- Turns the upright radar shaft of a toy rover at about 17 rpm, from a worm. 50,000 a year.
- Heights from the worm's axis, in mm. The worm is acetal, single start, module 1, 10 pitch diameter, level, 15.05 from this part's upright axis.
- Ratio wanted: 20 to 1.
- Below: steel floor from -14.8 to -14.0 with a 2.7 hole.
- Above: steel plate from 15.2 to 16.0 with a 5.5 hole.
- Side plates stand 12 from the axis.
- On the side away from the worm, a steel cross plate stands from 4.6 to 5.4 from this part's axis. The wheel reaches through its window, 23 wide and 6 high, centred on this part's axis and at the worm's height.
- The radar shaft ends in a 2.2 square foot that reaches down to 1.5. It comes from above together with a large cover, so nobody sees it enter, and it must lift out again.
- Torque under 5 mN·m. Greased, indoors.

Twenty teeth of module 1 give the ratio and a 22 mm wheel, 1 mm clear of the side plates. Where it passes the cross plate's window it is 20 mm wide, and has 1.5 mm to spare at each side, above and below. At 5 mN·m the teeth carry 0.5 N, so a plain straight-toothed rim 3 mm thick will do, its teeth thinned by 0.2 mm for backlash. I mould it in nylon, which runs well against an acetal worm.

Wheel and spindle are one piece, so there is no shaft to fit. Below is a 2.5 mm pivot, whose shoulder rests on the floor. Above, a 5.3 mm neck runs in the plate, and the 6.4 mm hub under it stops 0.4 mm short, so the wheel cannot climb out of mesh.

The neck is that thick because the radar shaft goes inside it. A square socket, 2.3 mm at its foot and slightly wider upward for draft, takes the shaft's end. Its mouth opens to a funnel about 4 mm across, which centres the shaft when the cover is lowered blind. It does not turn the square to match the socket: if the two lie askew, the cover stops about 12 mm high. So turn the shaft's foot to lie as the socket does before lowering the cover. If it still stands high, don't force it down, but lift it and set the foot again. Turning the worm won't help, since the funnel grips the loose shaft and carries it round with the wheel.

The part in build123d (millimetres):

```python
"""Worm wheel. Its teeth are centred on z = 0, the height of the worm's axis. END_Z, FRAME_Z, FRAME_TOP, SPINDLE_TOP and RADAR_FOOT_Z count from the ground, 29 lower.
Its pivots run in the steel floor and the plate above, and a funnel leads the radar's shaft into its socket."""

import functools
import math
from build123d import *

SIDES = (1, -1)  # left, right
RIB_DRAFT = 0.6
PLAY = 0.2  # of a moulded running fit
END_Z = 29
END_PLAY = 0.3


def tan(degrees):
    return math.tan(math.radians(degrees))


def polar(radius, degrees):
    return radius * math.cos(math.radians(degrees)), radius * math.sin(math.radians(degrees))


def turned(*corners):
    """A body of revolution about Z through (radius, z) corners."""
    with BuildPart() as body:
        with BuildSketch(Plane.XZ):
            Polygon(*corners, align=None)
        revolve(axis=Axis.Z)
    return body.part


def post(d, tip, root, at=(0, 0), draft=RIB_DRAFT):
    """A round boss or core pin along Z: d across at its tip, growing by its draft toward its root."""
    return Pos(*at) * turned((0, tip), (d / 2, tip), (d / 2 + abs(root - tip) * tan(draft), root), (0, root))


def rib(length, thick, tip, root, at=(0, 0), turn=0, draft=RIB_DRAFT):
    """A moulded rib along X, length by thick at its tip, growing by its draft toward its root."""
    with BuildPart() as blade:
        for z in (tip, root):
            grown = 2 * abs(z - tip) * tan(draft)
            with BuildSketch(Plane.XY.offset(z)), Locations(at):
                Rectangle(length + grown, thick + grown, rotation=turn)
        loft(ruled=True)
    return blade.part


MODULE = 0.5
BACKLASH = 0.04
WORM_MODULE = 1
WORM_TEETH = 20
WORM_BACKLASH = 0.2
SHAFT_PLAY = 0.1
LEAD_IN = 0.3
SHAFT_HEAD = 2.6
FRAME_T = 0.8
FRAME_Z = 14.2
FRAME_TOP = 45
GEAR_FACE = 3
SPINDLE_HUB, SPINDLE_NECK, SPINDLE_STEM, SPINDLE_TOP = 6.4, 5.3, 3.6, FRAME_TOP + 1  # the worm wheel runs on its own pivots
RADAR_SQUARE = 2.2
RADAR_FOOT_Z = 30.5
FUNNEL_DEEP = 2.5


@functools.cache
def gear_outline(teeth, shift, module=MODULE, backlash=BACKLASH):
    """Involute teeth of 20 degrees, the first on +x."""
    pitch, alpha = module * teeth / 2, math.radians(20)
    base, tip, root = pitch * math.cos(alpha), pitch + module * (1 + shift), pitch - module * (1.25 - shift)
    involute = lambda angle: math.tan(angle) - angle
    half = lambda r: math.degrees(
        (module * (math.pi / 2 + 2 * shift * math.tan(alpha)) - backlash) / 2 / pitch + involute(alpha) - involute(math.acos(min(base / r, 1)))
    )
    start = max(base, root)
    edges = []
    for k in range(teeth):
        at = lambda r, way, tooth=k: polar(r, 360 * tooth / teeth + way * half(r))
        for way in SIDES:
            edges.append(Edge.make_three_point_arc(at(start, way), at((start + tip) / 2, way), at(tip, way)))
            if start > root:
                edges.append(Edge.make_line(at(root, way), at(start, way)))
        edges += [Edge.make_line(at(tip, -1), at(tip, 1)), Edge.make_line(at(root, 1), at(root, -1, k + 1))]
    face = Face(Wire(edges))
    return face if face.normal_at().Z > 0 else -face


foot, shoulder, top = FRAME_Z + FRAME_T + 0.1 - END_Z, FRAME_TOP - FRAME_T - END_PLAY - END_Z, SPINDLE_TOP - END_Z
socket = RADAR_SQUARE + SHAFT_PLAY
with BuildPart() as wheel:
    extrude(gear_outline(WORM_TEETH, 0, WORM_MODULE, WORM_BACKLASH), GEAR_FACE / 2, both=True)
    add(post(SPINDLE_STEM, foot, -GEAR_FACE / 2))
    add(post(SHAFT_HEAD - SHAFT_PLAY, foot - 2, foot, draft=0))
    chamfer(wheel.edges().sort_by(Axis.Z)[0], LEAD_IN)
    add(post(SPINDLE_HUB, shoulder, GEAR_FACE / 2))
    add(post(SPINDLE_NECK, top, shoulder, draft=0))
    chamfer(wheel.edges().sort_by(Axis.Z)[-1], PLAY)
    add(rib(socket, socket, RADAR_FOOT_Z - END_Z, top), mode=Mode.SUBTRACT)
    add(post(socket, top - FUNNEL_DEEP, top, draft=20), mode=Mode.SUBTRACT)

result = wheel.part
```
